- Covers two small tilt drives and carries the pivots of the wafer platform above them.
- Datum: centre of the sole's top; y rearward.
- Sole: 108 mm wide, M4 threads at (±30.5, ±63).
- Two pivot blocks, 18 × 6 mm, stand at y = ±53.5. Their feet lie 26.5 mm above the sole, with M2.5 threads 12 mm apart.
- Two 24 mm cams, 10 mm long with their pins, rise to 29.3 mm: centred at (-30, 18) turning about y, and at (2, -30) turning about x.
- Drives fill x = -43 to 40 and y = -43 to 23, and apart from the cams rise to 21.5 mm; a plug lies behind, to y = 55.
- Two 6 mm springs pull upward at (0, 0) with 21 N and at (-36, -44) with 5 N. Each hooks on a 2.5 × 14 mm pin below.
- Platform and sample: about 1.2 kg.
- One 4.8 mm cable enters at the rear; fitters need access from the front.
- 30 a year.

Pivots, springs and cover can share one stiff body, so it is milled from solid 6061 aluminium: hollowed from below, then finished from above, and last drilled and tapped from the front for the lid.

The room inside is 96 × 114 mm under a 4 mm roof. Its ends lie at y = ±57, so the pivot blocks stand only 0.5 mm from the end walls, which take their load. Those walls, 17.5 and 19 mm thick, also hold the four M4 screws to the sole.

Two 28 × 12 mm windows let the cams through the roof. The springs pass 8 mm holes. Below each, a round recess 15 mm across and 1.5 mm deep traps the cross pin, which the spring then holds in place.

A 48 mm wide hatch in front gives access to the drives, with two M4 threads for a lid; 8.5 mm of wall remains above it, beside the front pivot. At the rear, a 14 × 7 mm notch lets the cable in.

The part in build123d (millimetres):

```python
"""Tilt housing. z = 0 is the sole's underside; the brief's datum, the sole's top, lies at z = 7.5."""

import math
from typing import NamedTuple
from build123d import *

UP = (0, 0, 1)
DOWN = (0, 0, -1)
LEFT = (-1, 0, 0)
BACK = (0, 1, 0)
FRONT = (0, -1, 0)
SIDES = (-1, 1)
CAP = "ISO4762"
BUTTON = "ISO7380"
COUNTERSUNK = "ISO10642"
PITCH = {1.6: 0.35, 2: 0.4, 2.5: 0.45, 3: 0.5, 4: 0.7, 5: 0.8, 6: 1, 8: 1.25}
CLEARANCE = {1.6: 1.8, 2: 2.4, 2.5: 2.9, 3: 3.4, 4: 4.5, 5: 5.5, 6: 6.6, 8: 9}
COUNTERBORE = {2: 4.4, 2.5: 5, 3: 6.5, 4: 8, 5: 10, 6: 11, 8: 15}
WASHER = {4: (4.3, 9, 0.8), 5: (5.3, 10, 1), 6: (6.4, 12, 1.6)}  # bore, outside, thickness


def frame(origin, z, x=None):
    """A place with its z along the given way."""
    return Location(Plane(origin=origin, x_dir=x, z_dir=z))


def seats(points, way, along=None):
    """Places of screw heads that look along way; along, if given, is their x direction."""
    return [frame(point, way, along) for point in points]


def each(frames, *places):
    """The same places in every one of the frames."""
    return [at * place for at in frames for place in places]


def corners(x, y):
    return [(i * x, j * y) for i in SIDES for j in SIDES]


class Screws(NamedTuple):
    """A set of like screws. grip: from the head's seat to the start of the female thread; sunk: depth of the counterbore."""
    standard: str
    d: float
    length: float
    grip: float
    seats: list
    sunk: float = 0

    def on(self, *frames):
        """The set repeated in each of the frames."""
        return self._replace(seats=each(frames, *self.seats))

    def within(self, place):
        """The set as a piece that stands at place sees it."""
        return self.on(place.inverse())

    @property
    def size(self):
        return self.standard, self.d, self.length

    @property
    def washers(self):
        return each(self.seats, Pos(0, 0, -WASHER[self.d][2]))

    @property
    def nuts(self):
        return each(self.seats, Pos(0, 0, -self.grip))


TILT_W = 108
TILT_SOLE_T = 7.5
TILT_BODY_L = 152
TILT_TOP = 34
TILT_LID_T = 1.5
TILT_ROOM, TILT_ROOF, TILT_HATCH, TILT_WIRE_NOTCH = (96, 114), 4, (48, 18), (14, 7)
TILT_BODY_SCREWS = Screws(CAP, 4, 20, 13, [Pos(x, y, TILT_SOLE_T + 13) for x, y in corners(30.5, 63)], sunk=TILT_TOP)
TILT_LID_SCREWS = Screws(BUTTON, 4, 8, TILT_LID_T, seats([(side * 30.5, -TILT_BODY_L / 2, TILT_TOP - 4) for side in SIDES], FRONT))
TILT_LID_TAPPED = 8.5  # through into the counterbores of the housing's screws
PIVOT_BLOCK = (18, 6, 8)
PIVOT_H = 5
PIVOT_GAP = 0.5
PIVOT_Z = TILT_TOP + PIVOT_H
CARDAN_T = 6
CARDAN_OUTSIDE = (40, 50, 24)
ROLL_PIVOTS = [frame((0, side * (CARDAN_OUTSIDE[1] + PIVOT_GAP + PIVOT_BLOCK[1] / 2), TILT_TOP), UP, (side, 0, 0)) for side in SIDES]
PIVOT_SCREWS = Screws(CAP, 2.5, 10, TILT_ROOF, seats([(side * 6, 0, -TILT_ROOF) for side in SIDES], DOWN), sunk=6)
CAM_D = 24
CAM_T = 6
CAM_LEVER = 30
CAM_Z = PIVOT_Z - CARDAN_T / 2 - CAM_D / 2
CAMS = [frame((-CAM_LEVER, 20, CAM_Z), BACK, DOWN), frame((0, -CAM_LEVER, CAM_Z), LEFT, DOWN)]  # roll, pitch
CAM_PIN_L = 10
TILT_SPRING = Pos(-36, -44)
CENTRE_SPRING = Pos()
ANCHOR_PIN_L = 14
SPRING_WAY_D = 8
ANCHOR_RECESS_D = ANCHOR_PIN_L + 1
ROOF_RECESS = TILT_TOP - TILT_ROOF + 1.5


def block(x, y, z, mode=Mode.ADD, r=0):
    """A box over three ranges (one number: that width about zero), its upright edges rounded by r."""
    (x0, x1), (y0, y1), (z0, z1) = [sorted(v) if isinstance(v, tuple) else (-v / 2, v / 2) for v in (x, y, z)]
    with BuildSketch(Plane(((x0 + x1) / 2, (y0 + y1) / 2, z0))) as plan:
        if r:
            RectangleRounded(x1 - x0, y1 - y0, r)
        else:
            Rectangle(x1 - x0, y1 - y0)
    extrude(plan.sketch, amount=z1 - z0, mode=mode)


def rod(d, start, end, at=(Pos(),), mode=Mode.ADD):
    """A cylinder from start to end along the z of each place."""
    with Locations(*each(at, Pos(0, 0, (start + end) / 2))):
        Cylinder(d / 2, abs(end - start), mode=mode)


def bore(d, start, end, at=(Pos(),)):
    rod(d, start, end, at, Mode.SUBTRACT)


def clear(*sets):
    """Clearance holes, with counterbore or countersink, for sets of screws."""
    for screws in sets:
        bore(CLEARANCE[screws.d], 0, -screws.grip, screws.seats)
        if screws.sunk:
            bore(COUNTERBORE[screws.d], 0, screws.sunk, screws.seats)
        if screws.standard == COUNTERSUNK:
            with Locations(*screws.seats):
                Cone(screws.d / 2, 1.12 * screws.d, 0.62 * screws.d, align=(Align.CENTER, Align.CENTER, Align.MAX), mode=Mode.SUBTRACT)


def thread_depth(screws):
    """From the head's seat to the end of a blind thread, a pitch and a half past the screw's tip."""
    return screws.length + math.ceil(3 * PITCH[screws.d]) / 2


def tap(*sets, through=0):
    """Tapped holes for sets of screws: blind, with the drill's run-out, or through a wall of that thickness."""
    for screws in sets:
        pitch = PITCH[screws.d]
        end = screws.grip + through if through else thread_depth(screws)
        bore(screws.d, -screws.grip, -end, screws.seats)
        if not through:
            bore(screws.d - pitch, -end, -end - 2 * pitch, screws.seats)


with BuildPart() as housing:
    block(TILT_W, (TILT_LID_T - TILT_BODY_L / 2, TILT_BODY_L / 2), (TILT_SOLE_T, TILT_TOP))
    block(*TILT_ROOM, (0, TILT_TOP - TILT_ROOF), Mode.SUBTRACT, r=6)
    for (width, height), side in zip((TILT_HATCH, TILT_WIRE_NOTCH), SIDES):
        block(width, (0, side * TILT_BODY_L), (0, TILT_SOLE_T + height), Mode.SUBTRACT)
    with BuildSketch(Plane.XY.offset(TILT_TOP)):
        for window, turn in zip(each(CAMS, Pos(0, 0, (CAM_T - CAM_PIN_L) / 2)), (0, 90)):
            with Locations((window.position.X, window.position.Y)):
                RectangleRounded(CAM_D + 4, CAM_PIN_L + 2, 3, rotation=turn)
    extrude(amount=-TILT_ROOF, mode=Mode.SUBTRACT)
    bore(SPRING_WAY_D, 0, TILT_TOP, [TILT_SPRING, CENTRE_SPRING])
    bore(ANCHOR_RECESS_D, 0, ROOF_RECESS, [TILT_SPRING, CENTRE_SPRING])
    clear(TILT_BODY_SCREWS, PIVOT_SCREWS.on(*ROLL_PIVOTS))
    tap(TILT_LID_SCREWS, through=TILT_LID_TAPPED)

result = housing.part
```
